- First gear of a small toy drive; the step is 3:1 down.
- Sits on a motor shaft of 1 mm with a flat 0.3 mm from its axis. Measured along the shaft from the gearbox's middle, the flat starts at 5.9 mm and the shaft ends at 9.9.
- Drives a 27-tooth acetal wheel: module 0.4, 20° pressure angle, profile shift −0.3, 7.2 mm away, toothed from 8.2 to 9.9.
- The motor's front boss, 5 across, ends at 5.4 and the cover begins at 10.4. Nothing else keeps the gear in place along the shaft.
- Up to 16,000 rpm; 0.4 mN m at stall, with frequent reversals. Greased, indoors.
- 200,000 a year.

A ratio of 3:1 against 27 teeth gives nine, and 7.2 mm between centres confirms it: 0.4 x 36/2. So few teeth have thin roots, so the profile is shifted outward by 0.3. That matches the wheel's −0.3 and leaves the centre distance alone.

The load is small, 0.4/1.8 = 0.22 N at the teeth. Moulded acetal carries it and runs quietly at this speed. Some 0.9 mm of material remains between bore and tooth root.

The bore is 0.97 mm, a light press on the shaft, and a moulded flat takes the torque, so reversals can't work the grip loose.

The teeth run from 7.7 to 9.9 mm, wider than the mate's. A plain hub, 2.6 mm across, continues down to 5.9. If the press ever lets go, the gear can creep only 0.5 mm either way before motor or cover stops it, and it stays in mesh.

The model, in CadQuery:

```python
"""Motor pinion."""

import math
import cadquery as cq

DRAFT = 0.6
LEAD_IN = 0.3
MODULE, PRESSURE, SHIFT, BACKLASH = 0.4, 20, 0.3, 0.08
STAGES = ((9, 27), (10, 28), (10, 30))
PLATE = 5.6
PINION_FACE = (7.7, 9.9)
PRESS = 0.03
SHAFT_D, SHAFT_FLAT = 1, 0.3  # the flat's distance from the axis
PINION_HUB_D, PINION_FOOT = 2.6, PLATE + 0.3


def polar(radius, angle):
    return radius * math.cos(math.radians(angle)), radius * math.sin(math.radians(angle))


def post(d, z0, z1, draft=DRAFT):
    """A round post or core pin from its root at z0 to its tip at z1, where it is d across."""
    root = d + 2 * abs(z1 - z0) * math.tan(math.radians(draft))
    return cq.Workplane(obj=cq.Solid.makeCone(root / 2, d / 2, abs(z1 - z0), cq.Vector(0, 0, z0), cq.Vector(0, 0, z1 - z0)))


def pilot(z0, z1, d):
    """A cored hole from its mouth at z0, where it is d across, up to z1, with a lead-in."""
    deep = z1 - z0
    return (
        cq.Workplane("XZ", origin=(0, 0, z0))
        .polyline([(0, 0), (d / 2 + LEAD_IN, 0), (d / 2, LEAD_IN), (d / 2, deep), (0, deep)])
        .close()
        .revolve(360, (0, 0), (0, 1))
    )


def gear_teeth(teeth, z0):
    """Involute teeth, one of them on +x. Pinions are shifted outward and wheels inward, so that the few teeth of a pinion aren't undercut."""
    shift = SHIFT if teeth < 17 else -SHIFT
    pitch, pressure = MODULE * teeth / 2, math.radians(PRESSURE)
    base = pitch * math.cos(pressure)
    tip, root = pitch + MODULE * (1 + shift), pitch - MODULE * (1.25 - shift)
    involute = lambda angle: math.tan(angle) - angle
    thick = MODULE * (math.pi / 2 + 2 * shift * math.tan(pressure)) - BACKLASH / 2
    half = lambda r: math.degrees(thick / 2 / pitch + involute(pressure) - involute(math.acos(min(base / r, 1))))
    start = max(base, root)
    middle = 0.6 * start + 0.4 * tip
    gap = 360 / teeth
    outline = cq.Workplane("XY", origin=(0, 0, z0)).moveTo(*polar(root, -half(root)))
    for k in range(teeth):
        at = 360 * k / teeth
        if base > root:
            outline = outline.lineTo(*polar(base, at - half(base)))
        outline = (
            outline.threePointArc(polar(middle, at - half(middle)), polar(tip, at - half(tip)))
            .threePointArc(polar(tip, at), polar(tip, at + half(tip)))
            .threePointArc(polar(middle, at + half(middle)), polar(start, at + half(start)))
        )
        if base > root:
            outline = outline.lineTo(*polar(root, at + half(root)))
        outline = outline.threePointArc(polar(root, at + gap / 2), polar(root, at + gap - half(root)))
    return outline.close()


def toothed(teeth, z0, z1):
    return gear_teeth(teeth, z0).extrude(z1 - z0)


def make_pinion():
    """The shaft's flat drives it. Between motor and cover its hub leaves it no room to slide out of mesh"""
    top = PINION_FACE[1]
    flat_height = top - PINION_FOOT - 2 * LEAD_IN
    flat = (
        cq.Workplane("XY", origin=(SHAFT_FLAT, 0, top - flat_height))
        .box(0.5, SHAFT_D, flat_height, centered=(False, True, False))
    )
    return (
        toothed(STAGES[0][0], *PINION_FACE)
        .union(post(PINION_HUB_D, PINION_FACE[0], PINION_FOOT))
        .cut(pilot(PINION_FOOT, top, SHAFT_D - PRESS))
        .union(flat)
    )


result = make_pinion()
```
